Five soft tubes, 6 mm outside and 3 mm inside, end at this plug, which joins them by hand to a pump unit's socket. The socket has five 6 mm bores in line at 8 mm pitch, 9 mm deep from its mouth. Spring leaves lie above and below, 5.6 mm from the line of ports; each has a window 8.6 mm wide, whose catching edge is 2.7 mm outside the mouth. Lifted 0.7 mm, a leaf presses with 13 N. Seen from above with the socket's mouth pointing up the page, a post stands 22.3 mm to the left of the middle port and ends 2 mm inside the mouth; it is there to stop a plug that is turned over. The way in is a housing window of 48.4 x 13.2 mm, and the housing reaches up to 10 mm outside the mouth. Air at 1.2 bar pushes the plug out with 17 N, yet a hand must be able to pull it free. Output is 20,000 a year.

The plug must seal five ports at once and let go under a firm pull. It is moulded in ABS and parted through the line of ports, so barbs, seal grooves and teeth all open with the mould; slides form the bores.

Each nozzle is 5.7 mm across and 8 mm long, with a 3.6 mm groove for a 3.5 x 1.5 O-ring. In a 6 mm bore that leaves 1.2 mm for the cord, a squeeze of a fifth.

A tooth on each face, 8 mm wide, stands 0.7 mm above the leaf's inner face. It leads in at 30° and has a 45° back, so it holds against the air but rides out when pulled: even without friction the two leaves hold 2 x 13 N x tan 45° = 26 N against the air's 17 N, and with a friction of 0.2 the plug comes free at 39 N. The right-hand cheek runs 7 mm into the socket; turned over, it meets the post 5 mm before home.

Outside, three ribs of 48 x 15 mm give the fingers a grip. The tubes go on barbs of 3.8 mm, 0.8 mm over their bore.

The model, in CadQuery:

```python
"""Air plug."""

import math
import cadquery as cq

TUBE_BORE = 3
TUBE_RIDGE = 3.8
BARB_L = 8
PORT_PITCH = 8
PORTS = [PORT_PITCH * k for k in (-2, -1, 0, 1, 2)]  # left to right, seen from above
PLUG_Y, PLUG_W, PLUG_H, PLUG_RIB, PLUG_RIB_PITCH, PLUG_RIBS = 100, 48, 15, 2, 3.4, 3
PLUG_END = PLUG_Y + (PLUG_RIBS - 1) * PLUG_RIB_PITCH + PLUG_RIB
NOZZLE_D, NOZZLE_BORE, NOZZLE_L, PLUG_CORE_D = 5.7, 1.9, 8, 7
PLUG_WEB, PLUG_WEB_R, PLUG_RIB_R = 2, 0.8, 0.6  # the web between the ports, its roots and those of the ribs
SEAL_GROOVE_D = 3.6
SEAL_GROOVE_W = 2
SEAL_AT = 4.8
SOCKET_Y = 77
SOCKET_L = 12
LEAF_Z = 5.6
LEAF_END = 93.2
LEAF_BAR = 1.5
TOOTH_W, TOOTH_CATCH, TOOTH_LEAD, TOOTH_BACK, TOOTH_PLAY = 8, 0.7, 30, 45, 0.3
CHEEK_X, CHEEK_T, CHEEK_H, KEY_L = 22.3, 2.8, 8, 7  # one cheek runs on as a key, and meets a post of the socket if the plug is turned over
DRAFT = 0.6
SPOUT_BORE = 1.4


def lean(height, angle=DRAFT):
    return abs(height) * math.tan(math.radians(angle))


def turned(*profile):
    """A round body about Y, from (radius, y) corners."""
    return cq.Workplane("XY").polyline(profile).close().revolve(360, (0, 0, 0), (0, 1, 0))


def block(length, width, height, radius=0):
    """A rib or pad, length by width at its tips, from z = 0 both up and down by height."""
    grow = lean(height)
    root = cq.Sketch().rect(length + 2 * grow, width + 2 * grow)
    tip = cq.Sketch().rect(length, width)
    if radius:
        root = root.vertices().fillet(radius + grow).reset()
        tip = tip.vertices().fillet(radius).reset()
    half = cq.Workplane("XY").placeSketch(root, tip.moved(cq.Location((0, 0, height)))).loft(ruled=True)
    return half.union(half.rotate((0, 0, 0), (1, 0, 0), 180))


def barb(bore, ridge, length):
    """A hose tail from y = 0 on, for a hose of that bore."""
    r = ridge / 2
    return turned((0, 0), (r - 0.15, 0), (r - 0.2, length - 3), (r, length - 3), (bore / 2 - 0.05, length), (0, length))


SOCKET_MOUTH = SOCKET_Y + SOCKET_L
BORE_MEET, LEAF_CATCH = PLUG_END, LEAF_END - LEAF_BAR


def plug_tooth():
    """Seen from the side: a lead-in, a land, and a back that lets go under a firm pull."""
    top, foot = LEAF_Z + TOOTH_CATCH, LEAF_Z - TOOTH_PLAY
    crest = SOCKET_MOUTH + (top - foot) / math.tan(math.radians(TOOTH_LEAD))
    heel = LEAF_CATCH + TOOTH_PLAY / math.tan(math.radians(TOOTH_BACK))
    land = heel - (top - foot) / math.tan(math.radians(TOOTH_BACK))
    return [(SOCKET_MOUTH, 0), (heel + lean(foot), 0), (heel, foot), (land, top), (crest, top), (SOCKET_MOUTH + lean(foot), foot)]


def make_air_plug():
    """Five nozzles with O-ring grooves, three grip ribs, two teeth and a key; the ports lie along Y on z = 0. The socket's mouth is at y = 89, and the plug goes in toward -Y."""
    tip, groove = SOCKET_MOUTH - NOZZLE_L, SOCKET_MOUTH - SEAL_AT

    section = (
        cq.Sketch()
        .rect(2 * CHEEK_X, PLUG_WEB)
        .push([(x, 0) for x in PORTS])
        .circle(PLUG_CORE_D / 2)
        .reset()
        .clean()
        .vertices("not(<X or >X)")
        .fillet(PLUG_WEB_R)
        .reset()
    )
    plug = (
        cq.Workplane("XZ", origin=(0, SOCKET_MOUTH, 0))
        .placeSketch(section)
        .extrude(-(PLUG_END - PLUG_RIB / 2 - SOCKET_MOUTH))
    )
    rib = block(PLUG_W, PLUG_RIB - 0.2, PLUG_H / 2, 0.7)
    for k in range(PLUG_RIBS):
        plug = plug.union(rib.translate((0, PLUG_Y + PLUG_RIB / 2 + k * PLUG_RIB_PITCH, 0)))

    flanks = plug.faces().filter(
        lambda face: abs(face.normalAt().y) > 0.9 and PLUG_Y - 1 < face.Center().y < PLUG_END - 1
    )
    plug = (
        flanks.edges()
        .filter(lambda edge: abs(edge.Center().z) < PLUG_CORE_D / 2 + 0.1 and abs(edge.Center().x) < CHEEK_X + 0.1)
        .fillet(PLUG_RIB_R)
    )

    nozzle = turned(
        (0, tip),
        (NOZZLE_D / 2 - 0.5, tip),
        (NOZZLE_D / 2, tip + 1),
        (NOZZLE_D / 2, groove - SEAL_GROOVE_W / 2),
        (SEAL_GROOVE_D / 2, groove - SEAL_GROOVE_W / 2),
        (SEAL_GROOVE_D / 2, groove + SEAL_GROOVE_W / 2),
        (NOZZLE_D / 2, groove + SEAL_GROOVE_W / 2),
        (NOZZLE_D / 2, SOCKET_MOUTH),
        (0, SOCKET_MOUTH),
    )
    tail = barb(TUBE_BORE, TUBE_RIDGE, BARB_L + PLUG_RIB / 2)
    for x in PORTS:
        plug = plug.union(nozzle.translate((x, 0, 0)))
        plug = plug.union(tail.translate((x, PLUG_END - PLUG_RIB / 2, 0)))

    for x, start in ((-CHEEK_X, SOCKET_MOUTH), (CHEEK_X, SOCKET_MOUTH - KEY_L)):
        cheek = block(CHEEK_T, PLUG_Y + 1 - start, CHEEK_H / 2, 0.8)
        plug = plug.union(cheek.translate((x, (start + PLUG_Y + 1) / 2, 0)))
    plug = (
        plug.edges("|Y")
        .filter(lambda edge: abs(abs(edge.Center().x) - CHEEK_X + CHEEK_T / 2) < 0.1 and abs(edge.Center().z) < PLUG_WEB)
        .fillet(PLUG_WEB / 4)
    )

    teeth = (
        cq.Workplane("YZ")
        .polyline(plug_tooth())
        .close()
        .extrude(TOOTH_W, both=True)
        .mirror("XY", union=True)
        .intersect(block(TOOTH_W, PLUG_W, PLUG_H / 2).translate((0, SOCKET_MOUTH, 0)))
    )
    plug = plug.union(teeth)

    bore = plug_bore()
    for x in PORTS:
        plug = plug.cut(bore.translate((x, 0, 0)))
    return plug


def plug_bore():
    tip, end = SOCKET_MOUTH - NOZZLE_L, PLUG_END + BARB_L
    return turned((0, tip), (NOZZLE_BORE / 2, tip), (SPOUT_BORE / 2, BORE_MEET), (SPOUT_BORE / 2, end), (0, end))


result = make_air_plug()
```
